Two identical air-driven fingers face each other in a small gripper for fragile parts and food samples. Datum: the gripping face, level with the underside of the collar that holds it.

- Collar: window 12.7 mm deep for a neck 30 mm wide, 9.5 mm up to the sealing face. There a pocket 2.4 mm deep leaves 2.5 mm round the neck.
- A land of 7.5 × 21.6 mm, starting 3 mm behind the gripping face, enters the open end by 4 mm.
- The other finger's face is 7 mm away.
- Air: −60 to +100 kPa; pressure closes, vacuum opens.
- Grip: parts from sheet to 15 mm, at least 1.5 N and at most 10 N a side. Opened, the pads stand 18 mm apart or more.
- Reach: up to 35 mm below the collar.
- Must pass the window for replacement.
- 3 million cycles; 1600 fingers a year.

Vacuum has to open the finger as well as pressure close it, so the back is folded: two folds, their crests 18 mm behind the gripping face, that lengthen or collapse while the 3 mm gripping wall keeps its length. Their flanks thin to about 1.2 mm and do the bending. The passage between them is an oval, 6 × 14 mm.

The finger reaches 31 mm down, and its chamber stops at 20.5 mm, so the tip is solid behind a pad 1 mm proud. Two pads then rest 5 mm apart. I estimate 3 N a side on sheet and 8 N on a 15 mm part at 100 kPa. Two cross ribs, 0.7 mm high, lie above the pad.

Food-grade silicone is moulded in two halves round a core of three leaves, drawn singly through the mouth. Hollow folds can also be pinched flat to pass the window. A 2 mm rim lies in the pocket with 0.5 mm to bulge, and its 0.6 mm bead makes the seal. Life at this stretch must be tested.

CAD program (build123d, mm):

```python
"""Finger. The gripping face passes through the origin, level with the collar's underside."""

import functools
import math
from build123d import *

CLAMP_T, COLLAR_H = 5.5, 4
WINDOW_PLAY, WINDOW_R = 0.1, 1.6
FINGER_W = 30
FINGER_L = 31
WALL_T, WALL_R, TAPER_FROM, TIP_W = 2.6, 1.2, 20, 20
RIBS, RIB_W, RIB_H, RIB_L, RIB_R = (14.5, 19.5), 1.6, 0.7, 22, 0.5
PADS, PAD_R = [(5, 11.5, 0.5, 14), (25, FINGER_L, 1, 16)], 0.4  # from, to, height, width: a low field over the ribs, and the pad at the tip
NECK_DEPTH, NECK_HALF, SIDE_LEAN, BACK_R = 12.5, 14.7, 0.1, 5.3
RIM_W, RIM_T = 2, 2.4
BEAD_W, BEAD_H = 1.2, 0.6  # rim and bead are squeezed by a fifth
NECK_L = CLAMP_T + COLLAR_H
FOLD_1, VALLEY, FOLD_2, FOLD_DEPTH, FOLD_HALF = 5.4, 11, 16.5, 18, 14.8
BELLOWS = [  # length, depth, half width
    (1 - NECK_L, NECK_DEPTH, NECK_HALF), (-2.5, NECK_DEPTH, NECK_HALF), (0, 12.4, 14), (1.4, NECK_DEPTH, 13.6),
    (2.7, 15.2, 14.3), (3.9, 17.3, 14.7), (FOLD_1, FOLD_DEPTH, FOLD_HALF), (6.9, 17.3, 14.7), (8, 15.1, 13.2),
    (9.8, 11.8, 11.1), (VALLEY, 10.8, 10.2), (12.2, 11.8, 11.1),
    (13.9, 15.1, 13.2), (15, 17.3, 14.7), (FOLD_2, FOLD_DEPTH, FOLD_HALF), (18, 17.3, 14.7), (19.1, 15.3, 14.2),
    (20.7, 12, 12.6), (22, 10.9, 12.1), (25, 9, 11.5), (27.7, 5.8, 10.5), (FINGER_L, 3.3, 9.3)]  # wedge tip
MOUTH_DEPTH, MOUTH_HALF = 10.5, 10.8
GRIP_T, CHAMBER_FRONT_R, CHAMBER_BACK_R = 3, 3, 4  # the gripping wall is thicker in front of the chamber than at its edges
CHAMBER = [  # length, front, depth, half width
    (-1 - NECK_L, GRIP_T, MOUTH_DEPTH, MOUTH_HALF), (0.5, GRIP_T, MOUTH_DEPTH, MOUTH_HALF), (2.9, GRIP_T, 11.4, 11.2),
    (3.9, GRIP_T, 14.8, 12.5), (4.7, GRIP_T, 16.1, 13), (FOLD_1, GRIP_T, 16.4, 13.2), (6.1, GRIP_T, 16.1, 12.9), (6.7, GRIP_T, 15, 11.9),
    (7.4, GRIP_T, 12.5, 9.5), (8.6, GRIP_T, 9.7, 7.7), (VALLEY, GRIP_T, 9, 7), (13.3, GRIP_T, 9.7, 7.7), (14.5, GRIP_T, 12.5, 9.5),
    (15.1, GRIP_T, 14.7, 11.8), (15.7, GRIP_T, 15.8, 12.8), (FOLD_2, GRIP_T, 16, 13.1), (17.3, GRIP_T, 15.8, 12.9), (17.9, GRIP_T, 14.7, 12.2),
    (18.6, 3.2, 12.3, 10.6), (19.6, 3.7, 9.5, 8.8), (20.3, 4.6, 8.2, 7.5), (20.5, 5.3, 7.4, 6.7)]


def finger_section(front, depth, half, front_r, back_r):
    """A section across the finger: widest at the gripping wall, its sides lean in toward a round-cornered back."""
    with BuildSketch(mode=Mode.PRIVATE) as section:
        back = half - SIDE_LEAN * (depth - front)
        Polygon((front, -half), (depth, -back), (depth, back), (front, half), align=None)
        fillet(section.vertices().group_by(Axis.X)[-1], back_r)
        fillet(section.vertices().group_by(Axis.X)[0], front_r)
    return section.sketch


def chamber_section(front, depth, half):
    """Where the chamber is shallow, its sides are all but half circles."""
    return finger_section(front, depth, half, min(CHAMBER_FRONT_R, 0.44 * (depth - front)), min(CHAMBER_BACK_R, 0.5 * (depth - front)))


@functools.cache
def neck_outline(margin):
    """What goes round the finger's neck at this distance."""
    with BuildSketch(mode=Mode.PRIVATE) as neck:
        add(finger_section(0, NECK_DEPTH, FINGER_W / 2 + SIDE_LEAN * WINDOW_R, WINDOW_R - WINDOW_PLAY, BACK_R))
        offset(amount=margin)
    return neck.sketch


def across_finger(length):
    """The plane across the finger so far down its gripping face; x runs toward the back."""
    return Plane.XY.offset(-length)


def evenly(rows, count):
    """Rows at even steps, on curves that pass through the given ones and never overshoot them."""
    steps = [math.dist(a, b) for a, b in zip(rows, rows[1:])]
    rates = [[(v - u) / h for u, v in zip(a, b)] for a, b, h in zip(rows, rows[1:], steps)]
    slopes = [rates[0], *([2 * p * q / (p + q) if p * q > 0 else 0 for p, q in zip(a, b)] for a, b in zip(rates, rates[1:])), rates[-1]]
    for i in range(count):
        run, k = i * sum(steps) / (count - 1), 0
        while k < len(steps) - 1 and run > steps[k]:
            run, k = run - steps[k], k + 1
        t, h = run / steps[k], steps[k]
        yield [(1 - t) ** 2 * ((1 + 2 * t) * a + t * h * p) + t * t * ((3 - 2 * t) * b + (t - 1) * h * q)
               for a, b, p, q in zip(rows[k], rows[k + 1], slopes[k], slopes[k + 1])]


@functools.cache
def finger_skin():
    """The finger before it is hollowed: gripping wall, folded back, ribs, pads and rim."""
    wall = [(1 - NECK_L, FINGER_W), (TAPER_FROM, FINGER_W), ((TAPER_FROM + FINGER_L) / 2, (3 * FINGER_W + 2 * TIP_W) / 5), (FINGER_L, TIP_W)]
    with BuildPart() as skin:
        for length, width in evenly(wall, 24):
            with BuildSketch(across_finger(length)):
                RectangleRounded(WALL_T, width, WALL_R, align=(Align.MIN, Align.CENTER))
        loft()
        for length, depth, half in evenly(BELLOWS, 52):
            with BuildSketch(across_finger(length)):
                add(finger_section(WALL_T / 4, depth, half, WALL_R / 2, min(BACK_R, 0.55 * depth)))
        loft()
        with BuildSketch(Plane.XZ):
            with Locations(*[(0, -length) for length in RIBS]):
                RectangleRounded(2 * RIB_H, RIB_W, RIB_R)
        extrude(amount=RIB_L / 2, both=True)
        for start, end, height, width in PADS:
            with BuildSketch(across_finger(end)):
                RectangleRounded(2 * height, width, PAD_R)
            extrude(amount=end - start)
        with BuildSketch(Plane.XY.offset(NECK_L)):
            add(neck_outline(RIM_W))
        extrude(amount=-RIM_T)
        with BuildSketch(Plane.XY.offset(NECK_L)):
            add(neck_outline((RIM_W + BEAD_W) / 2))
            add(neck_outline((RIM_W - BEAD_W) / 2), mode=Mode.SUBTRACT)
        extrude(amount=BEAD_H)
        fillet(skin.edges().group_by(Axis.Z)[-1], BEAD_H - 0.1)
    return skin.part


@functools.cache
def finger_chamber():
    with BuildPart() as chamber:
        for length, *section in evenly(CHAMBER, 60):
            with BuildSketch(across_finger(length)):
                add(chamber_section(*section))
        loft()
    return chamber.part


skin, chamber = finger_skin(), finger_chamber()
with BuildPart() as finger:
    add(skin)
    add(chamber, mode=Mode.SUBTRACT)

result = finger.part
```
